A parking vehicle's deck has a middle strip, 842 mm wide, that stands 15 mm above its edges and slopes down to them at 45°. Beyond the lift bay the nose cover lies at the lower level, and this part carries the raised strip on over it and covers the opening in it. From the bay's edge on the centre line, that opening is 858 mm wide, runs straight for 70 mm and then closes to a point 138 mm out. Wall tabs at the bay's edge, ±70 and ±250 mm from the centre line, support the part 13 mm above the cover. A pallet sensor, 60 mm wide and reaching from 3 to 21 mm beyond the edge, rises past it. A person may step on it, and wet cars drip on it. There are 120 to make each year.

What is wanted is a shallow lid that stands on its own edges. I fold it from one 2 mm sheet of S235, which welds to the cover and is painted with it; at this number a pressing tool would not pay.

The flat top is 842 mm wide, like the deck, and its point is 130 mm out. Along the four outer edges 45° slopes go down 13 mm to the cover. They reach about 14 mm outward, while the opening is only 8 mm larger than the top, so they land on solid sheet with nearly 6 mm of overlap for the weld. The slopes also stiffen the top underfoot, and at the bay's edge it rests on the wall tabs.

Neighbouring slopes are cut to meet at the corners, so the seams can be closed by weld. A notch 70 mm wide and 24 mm deep leaves the sensor 5 mm at each side and 3 mm in front.

The part in build123d (millimetres):

```python
"""Nose plateau."""

from math import atan2, cos, degrees, hypot, radians, sin, tan
from build123d import *

STEP = 15
PROW = 9
STEP_ANGLE = 45
SHEET = 2
BEND_R = 2
RAISED_Y = 421
PLATEAU_TIP, NOTCH_W, NOTCH_L = 1690, 70, 24
PAD_X = 1435
PAD_W = 234
PAD_GAP = 8
BAY_OUT = PAD_X + PAD_W / 2 + PAD_GAP
CUT = Mode.SUBTRACT
FRONT = Location(Plane.XZ)


def outline(points, radius=0):
    """A polygon, its corners rounded."""
    turning = sum(a[0] * b[1] - a[1] * b[0] for a, b in zip(points, [*points[1:], points[0]]))
    with BuildSketch() as sketch:
        Polygon(*(points if turning > 0 else points[::-1]), align=None)
        if radius:
            fillet(sketch.vertices(), radius)
    return sketch.sketch


def slab(length, width, radius=0):
    with BuildSketch() as sketch:
        RectangleRounded(length, width, radius) if radius else Rectangle(length, width)
    return sketch.sketch


def both_sides(points):
    """Half an outline on +y, completed by its mirror image."""
    return [*points, *((x, -y) for x, y in reversed(points) if y)]


def window(places, length, width, radius, depth):
    for place in places:
        extrude(place * slab(length, width, radius), -depth, mode=CUT)


def flange(flat, a, b, angle, shape, t=SHEET, radius=BEND_R):
    """A bend and its flange to the left of the edge a-b of the sheet that lies on flat. shape: a length, or an outline from a. Gives the flange's own flat."""
    length, radius = hypot(b[0] - a[0], b[1] - a[1]), max(radius, t)
    edge = flat * Pos(*a) * Rot(0, 0, degrees(atan2(b[1] - a[1], b[0] - a[0])))
    centre = Pos(0, 0, t + radius if angle > 0 else -radius)
    hinge = Axis((0, 0, 0), (angle, 0, 0)).located(edge * centre)
    revolve(edge * Pos(length / 2, 0, t / 2) * FRONT * slab(length, t), hinge, abs(angle))
    bent = edge * centre * Rot(angle, 0, 0) * centre.inverse()
    extrude(bent * outline(shape if isinstance(shape, list) else [(0, 0), (length, 0), (length, shape), (0, shape)]), t)
    return bent


def plateau(grown=0):
    tip, y = PLATEAU_TIP - BAY_OUT + grown, RAISED_Y + grown
    return both_sides([(tip, 0), (tip - y * tan(radians(PROW)), y), (0, y)])


turn, corners = radians(STEP_ANGLE), [Vector(p) for p in plateau()]
slope = (STEP - SHEET - BEND_R * (1 - cos(turn))) / sin(turn)
run = BEND_R * sin(turn) + slope * cos(turn)
shoulder, tip = run * tan(radians(90 - PROW) / 2), run * tan(radians(PROW))
with BuildPart() as part:
    extrude(outline(plateau()), SHEET)
    for i, j, first, last in ((2, 1, 0, shoulder), (1, 0, shoulder, tip), (0, 4, tip, shoulder), (4, 3, shoulder, 0)):
        way = (corners[j] - corners[i]).normalized() * 0.5
        a, b = corners[i] + way * bool(first), corners[j] - way * bool(last)
        length = (b - a).length
        flange(Pos(), (a.X, a.Y), (b.X, b.Y), -STEP_ANGLE, [(0, 0), (length, 0), (length + last, slope), (-first, slope)])
    window([Pos(0, 0, SHEET)], 2 * NOTCH_L, NOTCH_W, 3, SHEET)

result = part.part
```
